- Locks a saw's sliding carriage to its beam while a board is loaded. It sits on an 8 mm rod that runs along the carriage and that the operator turns by 90 degrees.
- Datum: the rod's axis. A notched steel strip, 3 mm thick, stands on edge directly below. Its top is 11 mm down; its notches are 20.4 mm wide and 11 mm deep.
- The carriage's side wall is a flat upright face 7.5 mm outboard of the axis. Its lower edge, rounded to 2 mm, is 8 mm below the axis.
- Inboard and below, the pawl may sweep a radius of 21.5 mm.
- Both ends of the quarter turn, locked and free, must be definite stops. No other part provides them.
- Load along the rod: a 90 kg board dragged over the locked carriage, 883 N x 0.3 = 265 N. A bearing block supports the pawl at one end; the other way, the rod holds it.
- 300 a year, dry and dusty.

One small block has to be pawl and stop at once. It is milled from C45 flat bar, reamed for the rod and blackened.

A finger reaches 20 mm from the axis. Turned down, it enters the notch by 9 mm and stays 2 mm off its floor. Turned level, its underside is 3.6 mm above the strip. The pawl is 20 mm long, so the carriage has 0.4 mm of play in a notch. At least 6 mm of the finger bears on the 3 mm strip: 265 / 18 = 15 MPa.

The stops are two flats, 7.4 mm from the axis, that meet the carriage's wall with 0.1 mm to spare. The corner between them is rounded about the axis, so the pawl turns freely through 90 degrees and no further.

The finger's lower corner has a radius of 4 mm, which keeps the sweep to 20.4 mm. An M5 set screw through the finger grips the rod; its hold against 265 N is to be tested.

CAD program (CadQuery, mm):

```python
"""Lock pawl."""

import cadquery as cq

CARRIAGE_W = 395
LIP_Y = -8
SKIRT_Y = LIP_Y - CARRIAGE_W
SKIRT_T = 9
LOCK_Y = -386.5


def make_lock_pawl():
    """Its two flats meet the carriage's side wall (SKIRT) at the ends of a quarter turn.

    The rod's axis is z. The finger is drawn level, in the free position: x points inboard and y up.
    """
    flat = LOCK_Y - SKIRT_Y - SKIRT_T - 0.1
    pawl = (
        cq.Workplane("XY")
        .polyline([(-flat, -flat), (20, -flat), (20, 0), (flat, flat), (-flat, flat)])
        .close()
        .moveTo(0, 0)
        .circle(8 / 2)
        .extrude(10, both=True)
    )
    pawl = pawl.edges("<(1,1,0)").fillet(flat)
    pawl = pawl.edges(">(1,-1,0)").fillet(4)
    pawl = pawl.edges(">(1,1,0)").fillet(2)
    return pawl.cut(cq.Workplane("YZ").circle(5 / 2).extrude(20))


result = make_lock_pawl()
```
